Design the lowest platform of a small two-wheeled balancing robot for classrooms, 1,000 a year, which ties two motor brackets to the frame above and carries 1 N of added sensors. From its centre, with x along the axle, four M3 standoffs, 5 mm across flats, stand on it at (±60, ±27.5) mm and take M3 screws 6 mm long from below, while each bracket lies underneath with M3 holes at x = ±59, y = ±8 and at x = ±51, y = 0; at this height the gearmotors begin at x = ±66.1. Each wheel pushes up with 3 N at x = ±103, and the robot often topples onto its long side, where it should rest on this platform's edge and its 65 mm wheels together, their axle running below the centre line.

The platform is flat and its holes are set by its neighbours, so I laser-cut it from 3 mm acrylic, with no tooling.

A length of 130 mm stops 1.1 mm short of the gearmotors. A depth of 65 mm equals the wheel diameter, so a toppled robot rests on the edge and the tyres together. The 5 mm corner radii are centred on the standoff holes, which leaves 3.4 mm of material all round each corner.

With 3 mm of thickness, a 6 mm screw still reaches 3 mm into the standoff. From the standoffs inward the wheel load bends the sheet with at most 3 × 43 = 129 N mm. Four 3.2 mm holes near that line leave about 52 mm of width, so the stress is 129 / (52 × 3² / 6) = 1.7 MPa. Sensors at the centre raise the moment there to 129 + 1 × 120 / 4 = 159 N mm, which over the full 65 mm gives 1.6 MPa. Both are low for acrylic; repeated falls still need a test.

Two more 3.2 mm holes at x = ±29.4 stay free for sensors.

The model, in build123d:

```python
"""Motor deck."""

from build123d import *

SIDES = (-1, 1)
M3_CLEAR = 3.2
DECK_L, DECK_W, DECK_T, DECK_R, DECK_HOLE = 130, 65, 3, 5, M3_CLEAR
CORNER_X, CORNER_Y = DECK_L / 2 - DECK_R, DECK_W / 2 - DECK_R
SLOT_L = 20
SLOT_W = 4
BRACKET_HOLE_X, BRACKET_HOLE_Y, BRACKET_INNER_X = 59, 8, 51
CELL_PITCH = 14.7
HOLDER_HOLE_X = 2 * CELL_PITCH
CORNERS = [(i * CORNER_X, j * CORNER_Y) for i in SIDES for j in SIDES]
HOLDER_HOLES = [(s * HOLDER_HOLE_X, 0) for s in SIDES]
FOOT_HOLES = [(BRACKET_HOLE_X, -BRACKET_HOLE_Y), (BRACKET_HOLE_X, BRACKET_HOLE_Y), (BRACKET_INNER_X, 0)]
BRACKET_HOLES = [(s * x, y) for s in SIDES for x, y in FOOT_HOLES]
MOTOR_DECK = (CORNERS + BRACKET_HOLES + HOLDER_HOLES, [])


def deck(holes, slots):
    with BuildPart() as plate:
        with BuildSketch():
            RectangleRounded(DECK_L, DECK_W, DECK_R)
            with Locations(*holes):
                Circle(DECK_HOLE / 2, mode=Mode.SUBTRACT)
            for x, y, angle in slots:
                with Locations((x, y)):
                    SlotOverall(SLOT_L, SLOT_W, rotation=angle, mode=Mode.SUBTRACT)
        extrude(amount=DECK_T)
    return plate.part


result = deck(*MOTOR_DECK)
```
